Design the front wing's main piece for a 1/8 scale formula car, 800 a year. Positions are from the centreline, the front axle and the road.

It hangs under a nose beam whose flat underside is 16 mm up. The beam takes M3 screws on the centreline 139.5 mm ahead, and 8.8 mm each side 121 mm ahead.

On each side it carries a separate flap and a winglet, which end against an upright face 103 mm out. They take small tapping screws: the flap 82 mm ahead and 29 mm up, the winglet 115 ahead and 32 up, with a 2 mm peg 124 ahead and 28 up. The flap's inner foot stands on the wing 38 mm out and 109 mm ahead, at 16 mm height.

Steered tyres reach 45 mm ahead. Allow 5 N of downforce and frequent knocks from kerbs.

Kerb knocks call for a tough material rather than a stiff one, so the wing is moulded in unfilled nylon (PA6). Main plane, endplates and fences are one piece, parted at the underside, and the upright walls have 0.8 degrees of draft.

The underside is 12.5 mm above the road. The plane is 3.5 mm thick at the back and thins toward its leading edge. Half the downforce, 2.5 N at 37 mm, bends the root; the thick rear strip alone, 16.5 mm wide, sees 92 / 34 = 2.7 MPa.

The endplates are 2.4 mm thick at the foot and rise 25 mm, which covers all the flap and winglet screws. Their holes lie across the mould's draw, so they are drilled afterwards. The three beam screws are countersunk from below. At the flap's foot, a boss recessed from underneath takes in most of the screw's head.

The wing ends 64 mm ahead of the axle, 19 mm clear of the steered tyres.

The part in FreeCAD (millimetres):

```python
"""Front wing."""

import math

import FreeCAD as App
import Part
from FreeCAD import Vector

Z = Vector(0, 0, 1)
SIDES = (1, -1)
DRAFT = math.tan(math.radians(0.8))
WING_Z, WING_TOP, WING_X, WING_H = 12.5, 16, 103, 25
FLAP_IN = 31
FLAP_FOOT = (38, -109)
FLAP_SEAT = WING_TOP - 2
FLAP_SCREW, WINGLET_SCREW, WINGLET_PEG = (-82, 29), (-115, 32), (-124, 28)
WING_SCREWS = [(0, -139.5), (8.8, -121), (-8.8, -121)]


def boss(at, z0, z1, r):
    """A round boss that narrows from z0 to z1 by the draft."""
    height = z1 - z0
    return Part.makeCone(r, r - DRAFT * height, height, Vector(*at, z0), Z)


def polygon(points):
    """A flat face inside a closed polygon."""
    return Part.Face(Part.makePolygon(points + [points[0]]))


def loft(sections):
    """A ruled solid through closed polygons."""
    rings = [[Vector(*p) for p in points] for points in sections]
    faces = [polygon(rings[0]), polygon(rings[-1])]
    for near, far in zip(rings, rings[1:]):
        for i in range(len(near)):
            a, b, c, d = near[i - 1], near[i], far[i], far[i - 1]
            if abs((b - a).cross(c - a).dot(d - a)) < 1e-6:
                faces.append(polygon([a, b, c, d]))
            else:
                # a twisted side
                side = Part.makeRuledSurface(Part.LineSegment(a, b).toShape(), Part.LineSegment(d, c).toShape())
                faces += side.Faces
    return Part.Solid(Part.Shell(faces))


def spline(points, **options):
    """A smooth curve through the points."""
    curve = Part.BSplineCurve()
    curve.interpolate(Points=points, **options)
    return curve


def fence(points, t, z0, z1):
    """An upright drafted wall, t thick at its foot, along a smooth line in plan."""
    curve, rings = spline([Vector(*p, 0) for p in points]), []
    line = curve.toShape()
    length = line.Length
    steps = [float(k) for k in range(13)]
    for z in (z0, z1):
        less = DRAFT * (z - z0)
        spots = [
            curve.parameterAtDistance(less + (length - 2 * less) * k / 12, curve.FirstParameter)
            for k in steps
        ]
        a, b = [
            [line.valueAt(u) + line.tangentAt(u).cross(Z) * (s * (t / 2 - less)) + Z * z for u in spots]
            for s in SIDES
        ]
        rings.append(Part.Wire([
            spline(a, Parameters=steps).toShape(),
            Part.LineSegment(a[-1], b[-1]).toShape(),
            spline(b[::-1], Parameters=steps).toShape(),
            Part.LineSegment(b[0], a[0]).toShape(),
        ]))
    return Part.makeLoft(rings, True, True)


shape = [(0, 0), (0, 1), (0.15, 2.1), (0.4, 2.6), (0.44, 3.5), (1, 3.5), (1, 0)]
stations = [(FLAP_IN - 1, -143.5, -114), (60, -137.5, -96), (85, -131.5, -87), (WING_X + 1, -126.5, -82)]

wing = loft([[(x, a + (b - a) * u, WING_Z + h) for u, h in shape] for x, a, b in stations])
root = loft([
    [(x, a, WING_Z), (x, a, WING_Z + 1), (x, a + 4.5, WING_TOP), (x, -116, WING_TOP), (x, -116, WING_Z)]
    for x, a in ((0, -151), (3, -151), (FLAP_IN, -143.5))
])
outline = [(WING_X + 1, -127), (111.5, -123), (111.5, -65.5), (106, -70), (WING_X + 1, -75)]
foot = polygon([Vector(x, y, WING_Z) for x, y in outline]).extrude(Z * 1.5)

body = (
    wing.fuse(root)
    .fuse(fence([(WING_X + 1.2, -127.5), (WING_X + 1.2, -75)], 2.4, WING_Z, WING_Z + WING_H))
    .fuse(fence([(WING_X + 1.25, -76), (WING_X + 3, -70), (110.5, -65)], 2.3, WING_Z, WING_Z + WING_H))
    .fuse(foot)
    .fuse(fence([(69.5, -134), (70.5, -120), (72.5, -109)], 2.2, WING_Z, 35))
    .fuse(boss(FLAP_FOOT, WING_Z, WING_TOP, 3.8))
    .removeSplitter()
    .cut(Part.makeCone(1.2, 1.3, WING_TOP - WING_Z, Vector(*FLAP_FOOT, WING_Z), Z))
    .cut(boss(FLAP_FOOT, WING_Z, FLAP_SEAT, 2.3))
)

# screw and peg holes through the end plate
for (y, z), r in ((FLAP_SCREW, 1.2), (WINGLET_SCREW, 1.2), (WINGLET_PEG, 1.05)):
    body = body.cut(Part.makeCylinder(r, 3.3, Vector(WING_X - 0.5, y, z), Vector(1, 0, 0)))

body = body.fuse(body.mirror(Vector(0, 0, 0), Vector(1, 0, 0))).removeSplitter()

# countersunk from below
for x, y in WING_SCREWS:
    at = Vector(x, y, WING_Z)
    hole = Part.makeCylinder(3.4 / 2, WING_H, at, Z)
    sink = Part.makeCone(6.8 / 2, 0, 6.8 / 2, at, Z)
    body = body.cut(hole.fuse(sink))

result = body
Part.show(result)
```
